Inside a waterjet tank, four upright supports carry the cutting table, 1,530 mm apart. Design one that serves in all four places (80 a year).

Take heights from the tank floor and lengths from the back of the front wall's stiffening rib. Five table bearers cross the support at right angles. Each is 8 mm thick and 145 high, with its underside at 504. The first lies at 215, the rest follow every 530. Each brings down 6.4 kN. The table's slats begin at 599.

An air hood's front face stands at 2,435. The support must also tie the front wall's rib, at heights 254 to 354, to this hood, whose face begins at 200, against about 4 kN of water thrust. Water and garnet have to move freely from one side to the other. Bearers must lift out by hand.

One flat plate can be both trestle and tie. It is 8 mm 304, laser-cut, 2,435 mm long so that it meets rib and hood, where it is welded. Its height is 584 mm, 15 below the slats.

Five slots, 8.4 mm wide and 80 deep, hold the bearers upright with 0.4 mm of play, so they lift out without tools.

Between the bearers I cut windows 400 x 260 mm with 30 mm corners, and open the top edge 130 mm deep. Water and garnet pass there. A post at least 130 mm wide remains under every bearer: 6.4 kN on 130 x 8 mm is 6 MPa.

Bands 122 mm high below the windows and 72 mm above them run the full length. Pulled at the rib's height, the upper band takes about 2.7 of the 4 kN, or 5 MPa.

CAD program (CadQuery, mm):

```python
"""Stand, drawn lying flat: x runs toward the hood from the middle bearer, 1275 behind the rib's back; y is the height over the tank floor."""

import cadquery as cq

BASE_TOP = 130
TANK_LONG = 2900
WALL_T = 5
FLOOR_T = 6
FLOOR_TOP = BASE_TOP + FLOOR_T
TANK_REAR = WALL_T + TANK_LONG
RIB = (100, 50)
TABLE_Z, TABLE_Y = 835, 1330  # top and middle of the slats
SLAT = (2300, 100, 3)
SLAT_SEAT = 50
BEARER, BEARER_PITCH, BEARERS = (4630, 145, 8), 530, 5
BEARER_TOP = TABLE_Z - SLAT[1] + SLAT_SEAT
HOOD_DEEP = 415
STAND_Y = (WALL_T + RIB[1], TANK_REAR - HOOD_DEEP)
STAND_T = 8
STAND_SEAT = 80
SLOT_PLAY = 0.4

seat = BEARER_TOP - BEARER[1] - FLOOR_TOP
stand = (
    cq.Workplane("XY")
    .moveTo(STAND_Y[0] - TABLE_Y, 0)
    .rect(STAND_Y[1] - STAND_Y[0], seat + STAND_SEAT, centered=False)
    .extrude(STAND_T / 2, both=True)
)
slots = (
    cq.Workplane("XY", origin=(0, seat + STAND_SEAT, 0))
    .rarray(BEARER_PITCH, 1, BEARERS, 1)
    .rect(BEARER[2] + SLOT_PLAY, 2 * STAND_SEAT)
    .extrude(STAND_T, both=True)
)
# water and garnet pass
row_low, row_high = seat / 2, seat + STAND_SEAT
passes = (
    cq.Workplane("XY", origin=(0, (row_low + row_high) / 2, 0))
    .rarray(BEARER_PITCH, row_high - row_low, BEARERS - 1, 2)
    .rect(BEARER_PITCH - 130, 260)
    .extrude(STAND_T, both=True)
    .edges("|Z")
    .fillet(30)
)

result = stand.cut(slots).cut(passes)
```
